A floor-cleaning robot carries its battery pack in a plastic box that opens downward and is closed by a cover. This part keeps the pack from rattling, in use and in the post.
- The pack weighs 410 g. Its top is 67 mm long and 75 mm wide, with the two 67 mm edges rounded at 9 mm, so the flat is 67 × 57 mm.
- The box's ceiling is about 68 × 77 mm and lies 2.0 mm above the pack. The part is glued to it, so that it stays up when the pack is taken out.
- Four screw holes open in the ceiling, 57 mm apart along the pack and 66 mm across. Leave them free.
- Press the pack down with several times its weight, yet let the cover close by hand.
- Dry, up to 60 °C.
- 30,000 a year.

The gap is 2 mm and varies with two mouldings and a soft pack, so the part has to be springy. A 3 mm foam sheet squeezed to 2 mm does that: it still presses if the gap grows by half a millimetre.

The pad is 50 × 44 mm. Lengthwise it ends 3.5 mm short of the screw holes' centres, and it is narrower than the flat of the pack. Its area is 22 cm². A soft foam that gives about 10 kPa at one third squeeze presses with 22 N, over five times the pack's 4 N, and a thumb can still push the cover shut. The grade's force is to be tested.

A steel-rule die cuts it from sheet in one stroke. The corners are rounded at 3 mm, so they don't catch and peel when the pack slides in.

The part in CadQuery (millimetres):

```python
"""Battery pad."""

import cadquery as cq

foam = (
    cq.Workplane("XY")
    .box(50, 44, 3, centered=(True, True, False))
    .edges("|Z")
    .fillet(3)
)

result = foam
```
